- Holds an electronics tray to a hull's end cap while the hull tube is slid over it. Afterwards the tray rests on the tube and must be free to settle there.
- Datum: the corner where the cap's inner face meets the plane of the tray's flat top.
- On the cap: one M4 screw, 13 mm above that plane.
- On the tray: two M3 screws, 42 and 50 mm from the cap's face. The tray itself begins at 38 mm.
- A fuse holder stands 8 mm to one side of the centre line. A converter begins 62 mm from the cap.
- Load: the tray, about 0.8 kg, with its centre 110 mm from the cap, held level on the bench.
- Dry air; 100 a year.

Two faces at right angles and three screws make an angle bracket, cut by laser and bent once. 5052-H32 takes a 2 mm inside radius without cracking.

On the bench the tray hangs out from the cap: 0.8 × 9.81 × 110 = 860 N mm. The bend carries this. At 14 mm wide and 1.9 mm thick its section modulus is 8.4 mm³, so it sees about 100 MPa, roughly half of yield. It also gives: over the 38 mm between cap and tray the leg bends by about 0.05 rad, and the tray's far end, 178 mm from the cap, hangs about 8 mm low. The tube fits the tray closely and wouldn't go over an end that hangs so low. For that step the cap therefore stands in a ring, clear of its connectors, with the tray upright, and the tube is lowered over it. The weight then runs down the leg. Even with the tray's centre 10 mm to one side of the leg, the bending is only 0.8 × 9.81 × 10 = 78 N mm: the leg bends by about 0.005 rad and the tray's end leans by 0.9 mm, which the tube's tapered mouth takes up. The width can't grow much, since 7 mm each side of the centre line leaves 1 mm to the fuse holder.

The long leg is 55 mm, which covers both M3 screws and stops short of the converter. The short one is 19 mm high. Its hole for the M4 screw is 5 mm, which lets the tray be set 0.5 mm high or low, but only until the screw is tight. The tube then covers the screw, and the long leg resists with 12 × 70 000 × 8.0 / 38³ = 122 N/mm. An error of 0.5 mm thus pulls with about 60 N, enough to hold the tray's near end off the tube. So the bracket alone doesn't leave the tray free to settle: the M4 screw must be tightened last, with cap and tray lying in a half shell cut from a hull tube and the cap's O-rings still off. The M3 holes are an ordinary 3.4 mm.

The model, in CadQuery:

```python
"""Spreader link."""

import cadquery as cq

CLEAR = {2: 2.2, 2.5: 2.7, 3: 3.4, 4: 4.5, 5: 5.5, 6: 6.6, 8: 9}
HULL_L = 200
CAP_FLOOR = 10
LINK_T, LINK_W, LINK_H, LINK_R, LINK_HOLE, LINK_SCREW_UP, LINK_SCREW_X = 1.9, 14, 19, 2, 5, 13, (-68, -60)
LINK_X = -HULL_L / 2 - CAP_FLOOR

t, end = LINK_T, LINK_SCREW_X[1] + 5 - LINK_X
link = (
    cq.Workplane("XZ")
    .polyline([(end, 0), (0, 0), (0, LINK_H), (t, LINK_H), (t, t), (end, t)])
    .close()
    .extrude(LINK_W / 2, both=True)
    .edges(cq.selectors.NearestToPointSelector((t, 0, t)))
    .fillet(LINK_R)
    .edges(cq.selectors.NearestToPointSelector((0, 0, 0)))
    .fillet(LINK_R + t)
)
link = (
    link.copyWorkplane(cq.Workplane("YZ", origin=(0, 0, LINK_SCREW_UP)))
    .circle(LINK_HOLE / 2)  # wide, so that the tray's height can be set before the screw is tight
    .cutBlind(t)
    .copyWorkplane(cq.Workplane("XY"))
    .pushPoints([(x - LINK_X, 0) for x in LINK_SCREW_X])
    .circle(CLEAR[3] / 2)
    .cutBlind(t)
)

result = link
```
